The cradle holds a 130 g action camera, 66.3 mm wide, 48.6 mm high and 28.4 mm deep, looking 25 degrees upward on a small quadcopter; it must keep it in a 65 N forward stop yet release it through the top when one screw with a 5 mm tube on it is removed, and 250 are needed a year. Measured in its seat plane from the middle of a cross beam 11.1 mm thick, which it straddles, it rests on the beam and on two lengthwise ribs, 13 mm each side, that run from 20.7 mm behind to 19.3 mm ahead; the beam has 3.4 mm holes for lengthwise M3 screws, 23 mm each side and 4.2 mm below the plane. The roof is 10.5 mm below, propeller blades pass 16 mm below outside 23 mm, and a battery stands 34.7 mm behind, reaching 38.5 mm up.

Sintered PA12 is tough but doesn't stretch, so the camera can't be gripped by a tight band. I make a cage with 0.4 mm of play and add springs.

Lips 3.5 mm wide run round the front and back, and the front one takes most of the 65 N. The bevel narrows its two lower corners to 0.8 mm on the outer face, so its straight runs carry the load. The top is open between them, and the tube across it shuts the camera in. Five printed tongues, 21 mm long and 12 mm wide, press the camera against the front lip, one side wall and the tube. Bent by 0.6 mm, a 2.6 mm thick tongue gives about 10 N, which stops rattle.

The cage leans on a 2.4 mm deck with three gussets. Forks in front of and behind the beam take the two screws. Their holes sit 0.4 mm higher than the beam's, so the screws hold the deck down. In the stop each screw holds about 75 N.

The model, in FreeCAD:

```python
"""Cradle. The action camera's cage, tilted up on a deck with two forks.

x points forward, y left and z up. The middle of the beam, in the seat plane, is at x = 54.75, y = 0, z = 48.5."""

import math
import FreeCAD as App
import Part
from FreeCAD import Vector

PLATE_T = 2.5
TOP_T = 2
ARM_T = 6
BAY_H = 25
ARM_Z = PLATE_T
MAIN_Z = ARM_Z + ARM_T
DECK_Z = MAIN_Z + PLATE_T
TOP_Z = DECK_Z + BAY_H
ROOF_Z = TOP_Z + TOP_T
M3_CLEAR = 3.2
FIT = 0.2
LUG_Y = 23
LUG_Z = ROOF_Z + 6.5
LUG_D = 9
LUG_X = (38, 49, 60.5, 68)  # rear lug, eye, front lug
CRADLE_DECK = [(68.5, 0, 0), (68.5, 27.7, 1), (59, 36.3, 2), (39, 36.3, 2), (39, 0, 0)]
CRADLE_PORT = [(41, 28.4, 1.5), (53, 28.4, 1.5), (50, 33.3, 1.5), (41, 33.3, 1.5)]
CRADLE_Z, CRADLE_DECK_T, CRADLE_TILT, CRADLE_X, CRADLE_STRUT_Y = ROOF_Z + 10.5, 2.4, 25, 39, 26.5
ACTION_CAMERA, CAGE_PLAY = (66.3, 48.6, 28.4), 0.4
CAGE_W, CAGE_H, CAGE_D = (size + CAGE_PLAY for size in ACTION_CAMERA)
CAGE_WALL, CAGE_R, LIP_T, LIP_W, BOSS_D, BOSS_T = 2.6, 5.4, 2.4, 3.5, 7.6, 3
BAR_D = 5
TONGUE_L, TONGUE_W, TONGUE_SLIT, TONGUE_PRELOAD, BUMP_L = 21, 12, 1, 0.6, 7


def outline(corners, z=0):
    """A face at height z from corners (x, y, radius), each rounded by a tangent arc."""
    points, turns = [Vector(x, y, z) for x, y, _ in corners], []
    for k, (here, (_, _, radius)) in enumerate(zip(points, corners)):
        back, on = (points[k - 1] - here).normalize(), (points[(k + 1) % len(points)] - here).normalize()
        half = back.getAngle(on) / 2
        if abs(half - math.pi / 2) > 1e-6:
            reach = radius / math.tan(half)
            middle = here + (back + on).normalize() * (radius * (1 / math.sin(half) - 1))
            turns.append((here + back * reach, middle, here + on * reach))
    edges = []
    for (a, b, c), (after, _, _) in zip(turns, turns[1:] + turns[:1]):
        if (a - c).Length > 1e-6:
            edges.append(Part.Arc(a, b, c).toShape())
        edges.append(Part.LineSegment(c, after).toShape())
    return Part.Face(Part.Wire(edges))


def flipped(corners):
    return [(x, -y, r) for x, y, r in reversed(corners)]


def whole(half):
    """A symmetric outline from its left half."""
    return half + flipped([c for c in half if c[1]])


def rounded(length, width, radius):
    """Corners of a rounded rectangle about the origin."""
    x, y = length / 2, width / 2
    return [(x, -y, radius), (x, y, radius), (-x, y, radius), (-x, -y, radius)]


def frame(origin, x_dir, z_dir):
    """The placement with this origin, x direction and z direction."""
    x, z = Vector(x_dir), Vector(z_dir)
    return App.Placement(Vector(origin), App.Rotation(x, z.cross(x), z, "ZXY"))


LOOK = App.Rotation(Vector(0, 1, 0), -CRADLE_TILT).multVec(Vector(1, 0, 0))
CAGE = frame((CRADLE_X, 0, CRADLE_Z + 0.4), (0, 1, 0), LOOK) * App.Placement(Vector(0, CAGE_WALL, LIP_T), App.Rotation())
CAGE_SCREW_Y = CAGE_H + BAR_D / 2


def tongue(thick):
    """A tongue with its bump: x along it from the root, z toward the camera."""
    y, peak = -TONGUE_W / 2, TONGUE_L - BUMP_L / 2
    start, end = Vector(TONGUE_L - BUMP_L, y, 0), Vector(TONGUE_L, y, 0)
    sides = Part.makePolygon([start, Vector(0, y, 0), Vector(0, y, -thick), Vector(TONGUE_L, y, -thick), end])
    bump = Part.Arc(end, Vector(peak, y, CAGE_PLAY + TONGUE_PRELOAD), start).toShape()
    return Part.Face(Part.Wire(sides.Edges + [bump])).extrude(Vector(0, TONGUE_W, 0))


def cage():
    """The action camera drops in from above, between lips that run all round its front and back, and a bar across the top shuts it in.
    Five tongues press it on the front lip, the left wall and that bar, with about 10 N each, or 8 N for the two thinner ones at the rear."""
    outer, middle, peak = CAGE_W / 2 + CAGE_WALL, CAGE_D / 2, TONGUE_L - BUMP_L / 2
    # Each tongue's root: x along it, z toward the camera
    floor = [frame((side * 2.5, 0, middle + 1), (side, 0, 0), (0, 1, 0)) for side in (-1, 1)]
    wall = [frame((-CAGE_W / 2, CAGE_H / 2 + peak, middle), (0, -1, 0), (1, 0, 0))]
    rear = [frame((side * 18, LIP_W, 0), (0, 1, 0), (0, 0, 1)) for side in (-1, 1)]

    band = outline([(outer, -CAGE_WALL, CAGE_R + CAGE_WALL), (outer, CAGE_H + CAGE_WALL, 2), (-outer, CAGE_H + CAGE_WALL, 2), (-outer, -CAGE_WALL, CAGE_R + CAGE_WALL)],
                   -LIP_T).extrude(Vector(0, 0, CAGE_D + 2 * LIP_T))
    screw = Vector(0, CAGE_SCREW_Y, -BOSS_T)
    band = band.fuse(Part.makeCylinder(BOSS_D / 2, CAGE_D + 2 * BOSS_T, screw))
    band = band.cut(Part.makeCylinder(M3_CLEAR / 2 + 0.1, CAGE_D + 2 * BOSS_T, screw))
    room = outline([(CAGE_W / 2, 0, CAGE_R), (CAGE_W / 2, 2 * CAGE_H, 0), (-CAGE_W / 2, 2 * CAGE_H, 0), (-CAGE_W / 2, 0, CAGE_R)])
    band = band.cut(room.extrude(Vector(0, 0, CAGE_D)))
    opening = outline(rounded(CAGE_W - 2 * LIP_W, CAGE_H - 2 * LIP_W, 5), middle - CAGE_D).extrude(Vector(0, 0, 2 * CAGE_D))
    band = band.cut(opening.translated(Vector(0, CAGE_H / 2, 0)))
    door = outline(rounded(28, 16, 6)).extrude(Vector(0, 0, CAGE_W))  # window for the door
    band = band.cut(door.transformed(frame((0, CAGE_H / 2, middle), (0, 1, 0), (1, 0, 0)).toMatrix()))

    slot_w = TONGUE_W + 2 * TONGUE_SLIT
    slot = Part.makeBox(TONGUE_L + TONGUE_SLIT, slot_w, CAGE_WALL, Vector(0, -slot_w / 2, -CAGE_WALL))
    for root in floor + wall:
        band = band.cut(slot.transformed(root.toMatrix()))
    tongues = [tongue(CAGE_WALL).transformed(root.toMatrix()) for root in floor + wall]
    tongues += [tongue(LIP_T).transformed(root.toMatrix()) for root in rear]
    return band.multiFuse(tongues).removeSplitter()


toe = Vector(CRADLE_X, 0, CRADLE_Z + 1) + LOOK * (CAGE_D + LIP_T)
deck = outline(whole(CRADLE_DECK), CRADLE_Z).extrude(Vector(0, 0, CRADLE_DECK_T))
parts = []
for x0, x1 in (LUG_X[:2], LUG_X[2:]):
    for y in (-LUG_Y, LUG_Y):
        parts.append(Part.makeCylinder(LUG_D / 2, x1 - x0, Vector(x0, y, LUG_Z), Vector(1, 0, 0)))
        parts.append(Part.makeBox(x1 - x0, LUG_D, CRADLE_Z + CRADLE_DECK_T - LUG_Z, Vector(x0, y - LUG_D / 2, LUG_Z)))
for y in (-CRADLE_STRUT_Y, 0, CRADLE_STRUT_Y):
    a = Vector(CRADLE_X + 1, y - 1.5, CRADLE_Z + 1)
    b = Vector(toe.x, y - 1.5, CRADLE_Z + 1)
    c = Vector(toe.x, y - 1.5, toe.z + 0.6)
    parts.append(Part.Face(Part.makePolygon([a, b, c, a])).extrude(Vector(0, 3, 0)))
parts.append(cage().transformed(CAGE.toMatrix()))
cradle = deck.multiFuse(parts).removeSplitter()

bounds = outline(whole(CRADLE_DECK[:3] + [(0, CRADLE_DECK[2][1], 0), (0, 0, 0)]))
cradle = cradle.common(bounds.extrude(Vector(0, 0, 120)))  # bevelled front corners
cradle = cradle.cut(outline(CRADLE_PORT, CRADLE_Z).extrude(Vector(0, 0, 16)))  # port for the camera's lead
for y in (-LUG_Y, LUG_Y):
    cradle = cradle.cut(Part.makeCylinder(M3_CLEAR / 2 + 0.1, 40, Vector(sum(LUG_X) / 4 - 20, y, LUG_Z + FIT), Vector(1, 0, 0)))

result = cradle.removeSplitter()
Part.show(result)
```
